Under the works of an outdoor tennis ball feeder, this part closes the housing and passes the weight above, plus a leaning hand, to a removable stand: 175 N in all. Take the stand's top face as height 0. The stand ends there in an inward flange, 1.8 mm thick with a 251 mm bore, with six notches 12 degrees wide out to radius 129.5, 20 degrees each side of 30, 150 and 270 degrees as the stand enters. Above, four bosses for 3.5 mm screws face down at height 57 and radius 114, at 60 degrees and every 90 on. The housing's bore is 264 mm, and a gearmotor hangs down to height 15.7 at the middle. A user must lock and free the stand by hand, with nothing coming loose, and the motor space needs air. We build 10,000 a year.

The load comes down at radius 114 and leaves at the stand's flange, from radius 125.5 outward, so the floor spans only a short step. ABS with a 2.2 mm floor, a 12 mm rim and radial ribs 5 mm deep carries it. Four posts, each with a gusset to the rim, reach the bosses; they are hollow, so a screwdriver enters from below.

The stand locks by a bayonet moulded in one piece with the floor. Six claws, 11 degrees long, pass the notches, and a turn of 10.5 degrees brings the flange against their stops with 0.2 mm of play. A window above each claw lets a two-plate mould form its catch face without slides. At the heel, over the last degree, the floor is closed, and a claw of the full radius of 129 would jut 0.6 mm beyond the stop above it, an undercut that would lock the part in the mould. So the claw below each stop is cut back to radius 128.4. This costs no grip, because the flange ends at the stop.

A tongue 19 mm wide, cut free in the floor, carries a 1.6 mm tooth that drops into one notch. A tab under it lets a finger inside the stand release it. Sixteen slots of 24 by 3 mm let air through.

The part in CadQuery (millimetres):

```python
"""Bottom cover. The stand's notches pass six claws, and its flange turns above them to their stops. A latch then drops into one notch,
until a finger inside the stand presses its tab."""

from math import asin, copysign, degrees, radians, sin, tan
import cadquery as cq

DRAFT_DEG = 0.6
DRAFT = tan(radians(DRAFT_DEG))
REAR = 90
CONE_H = 345
CONE_WALL = 1.8
NECK_FLANGE_R = 125.5
NOTCH_DEG = 12
NOTCH_OFF = 20
DRUM_Z = 321
LIP_R = 141.3
COLLAR_SCREWS = 3
LEDGE_Z = 81
DECK_Z = DRUM_Z + LEDGE_Z
SPOKE_T = 1.9
FIXINGS = 4
FIXING_R = 114
COVER_FIXING_AT = 60
COVER_R, COVER_WALL, COVER_RIM_H, COVER_RIB_H, COVER_RING_R = 131.6, 2.2, 12, 5, 30
POST_D, POST_BORE, POST_TOP, GUSSET_R, GUSSET_H = 12.4, 8.4, 3, 88, 32
VENT_R, VENT, VENT_AT = 72, (24, 3), 15
SPIGOT_R, CLAW_R, CLAW_T, CLAW_DEG, STOP_DEG, CLAW_PLAY = 125, 129, 3, 11, 1, 0.2  # the stand's bayonet
LATCH_ROOT, LATCH_TIP, LATCH_W, LATCH_SLOT, LATCH_TOOTH, LATCH_TAB_R = 90, 127.8, 19, 1.5, 1.6, 116
TWIST = NOTCH_DEG / 2 + CLAW_DEG / 2 - STOP_DEG
POST_H = DECK_Z - CONE_H
LARGE_CLEAR = 3.9


def turned(corners, start=0, end=360):
    """The solid that (r, z) corners sweep about Z, from one bearing to another."""
    part = cq.Workplane("XZ").polyline(corners).close().revolve(end - start, (0, 0, 0), (0, 1, 0))
    return part.rotate((0, 0, 0), (0, 0, 1), start)


def rib(corners, thick, root, tip):
    """A rib through (x, z) corners, so thick at the height of its root and drafted toward its tip."""
    lean = copysign(DRAFT, tip - root)
    low, high = min(z for _, z in corners) - 1, max(z for _, z in corners) + 1
    half_low, half_high = thick / 2 - (low - root) * lean, thick / 2 - (high - root) * lean
    section = (
        cq.Workplane("YZ")
        .polyline([(-half_low, low), (half_low, low), (half_high, high), (-half_high, high)])
        .close()
        .extrude(LIP_R, both=True)
    )
    return cq.Workplane("XZ").polyline(corners).close().extrude(thick, both=True).intersect(section)


def post(d, tip, root):
    """A round boss or core pin, d across at the height of its tip and drafted toward its root."""
    return turned([(0, tip), (d / 2, tip), (d / 2 + abs(root - tip) * DRAFT, root), (0, root)])


def around(part, bearings):
    """Copies of a part, turned about Z to each of the bearings."""
    return cq.Workplane("XY").newObject(
        [part.val().moved(cq.Location((0, 0, 0), (0, 0, 1), bearing)) for bearing in bearings]
    )


COLLAR_BEARINGS = [REAR + 360 / COLLAR_SCREWS * k for k in range(COLLAR_SCREWS)]
NOTCHES = [bearing + side * NOTCH_OFF for bearing in COLLAR_BEARINGS for side in (1, -1)]
CLAWS = [-notch for notch in NOTCHES]  # NOTCHES is for the stand with its flange down; with the flange up, the bearings change sign
LATCH = CLAWS[-2] + TWIST + NOTCH_DEG / 2 - degrees(asin((LATCH_W / 2 + 0.4) / NECK_FLANGE_R))
COVER_FIXINGS = [COVER_FIXING_AT + 360 / FIXINGS * k for k in range(FIXINGS)]


def claw_window():
    """The opening in the cover over a claw, down to the claw's catch face and its lead-in."""
    catch, top, half = -CONE_WALL - CLAW_PLAY, COVER_WALL + 1, CLAW_R * sin(radians(CLAW_DEG / 2))
    window = turned([(SPIGOT_R, catch - 2), (CLAW_R + 0.2, catch - 2), (CLAW_R + 0.3, top), (SPIGOT_R - 0.1, top)],
                    -CLAW_DEG / 2, CLAW_DEG / 2 - STOP_DEG)
    return window.intersect(
        cq.Workplane("YZ")
        .polyline([(-half - 1, catch - 1.2), (4 - half, catch), (half, catch), (half, top), (-half - 1, top)])
        .close()
        .extrude(LIP_R, both=True)
    )


top, inner, ribs, spigot = COVER_WALL, COVER_R - COVER_WALL, -COVER_RIB_H, SPIGOT_R - COVER_WALL
catch = -CONE_WALL - CLAW_PLAY
cover = turned([(0, 0), (COVER_R, 0), (COVER_R - 0.15, COVER_RIM_H - 1), (COVER_R - 0.8, COVER_RIM_H), (inner + 0.15, COVER_RIM_H), (inner, top), (0, top)])

# Spigot and ribs underneath
cover = cover.union(turned([(spigot, 1), (spigot + 0.1, ribs), (SPIGOT_R - 0.7, ribs), (SPIGOT_R - 0.1, ribs + 1), (SPIGOT_R - 0.03, 1)]))
cover = cover.union(turned([(COVER_RING_R - 0.6, ribs), (COVER_RING_R + 0.6, ribs), (COVER_RING_R + 0.7, top - 1), (COVER_RING_R - 0.7, top - 1)]))
floor_rib = rib([(COVER_RING_R, ribs), (spigot + 1, ribs), (spigot + 1, top - 1), (COVER_RING_R, top - 1)], 1.3, top, 0)
cover = cover.union(around(floor_rib, [COVER_FIXING_AT + 90 / FIXINGS + 180 / FIXINGS * k for k in range(2 * FIXINGS)]))

# Screw posts with their gussets
gusset = [(GUSSET_R - 0.2, top - 1), (inner + 1, top - 1), (inner + 1, COVER_RIM_H - 1), (FIXING_R + 5, top + GUSSET_H), (FIXING_R - 5, top + GUSSET_H), (GUSSET_R, top + 1)]
screw_hole = cq.Workplane("XY").circle(LARGE_CLEAR / 2).extrude(POST_H)
cover = (
    cover.union(around(rib(gusset, SPOKE_T, top, POST_H), COVER_FIXINGS))
    .union(around(post(POST_D, POST_H, top - 1).translate((FIXING_R, 0, 0)), COVER_FIXINGS))
    .cut(around(post(POST_BORE, POST_H - POST_TOP, ribs).translate((FIXING_R, 0, 0)), COVER_FIXINGS))
    .cut(around(screw_hole.translate((FIXING_R, 0, 0)), COVER_FIXINGS))
)

# Claws, each with a stop at its heel
claw = turned([(spigot + 1, catch - CLAW_T), (CLAW_R - 0.8, catch - CLAW_T), (CLAW_R - 0.05, catch - CLAW_T + 1), (CLAW_R, catch), (CLAW_R - 0.6, catch), (CLAW_R - 0.55, 1), (spigot + 1, 1)],
              -CLAW_DEG / 2, CLAW_DEG / 2)
window = claw_window()
# Below the stop the claw is cut back to the stop's face, since the closed floor above would make its edge an undercut
relief = turned([(CLAW_R - 0.65, catch - CLAW_T - 1), (CLAW_R + 1, catch - CLAW_T - 1), (CLAW_R + 1, catch), (CLAW_R - 0.6, catch)],
                CLAW_DEG / 2 - STOP_DEG, CLAW_DEG / 2 + 1)
cover = cover.union(around(claw, CLAWS)).cut(around(window, CLAWS)).cut(around(relief, CLAWS))

# Latch: a tongue cut free in the floor, with a square tooth and a tab
slot = (
    cq.Workplane("XY", origin=(LATCH_ROOT, 0, ribs))
    .box(LIP_R - LATCH_ROOT, LATCH_W + 2 * LATCH_SLOT, top - ribs, centered=(False, True, False))
    .edges("|Z")
    .fillet(0.7)
    .intersect(cq.Workplane("XY", origin=(0, 0, ribs)).circle(inner - 0.1).extrude(top - ribs))
)
tongue = [(LATCH_ROOT - 1, 0), (LATCH_TAB_R - 0.9, 0), (LATCH_TAB_R - 0.7, ribs), (LATCH_TAB_R + 0.7, ribs), (LATCH_TAB_R + 0.9, 0), (SPIGOT_R, 0),
          (SPIGOT_R + 0.1, -LATCH_TOOTH), (LATCH_TIP - 0.1, -LATCH_TOOTH), (LATCH_TIP, 0), (LATCH_TIP - 0.05, top), (LATCH_ROOT - 1, top)]
cover = cover.cut(around(slot, [LATCH])).union(around(rib(tongue, LATCH_W, 0, ribs), [LATCH]))

# Vents
vents = cq.Workplane("XY").center(VENT_R, 0).rarray(1, 3 * VENT[1], 1, 2).slot2D(*VENT).extrude(COVER_WALL)
cover = cover.cut(around(vents, [VENT_AT + 180 / FIXINGS * k for k in range(2 * FIXINGS)]))

result = cover
```
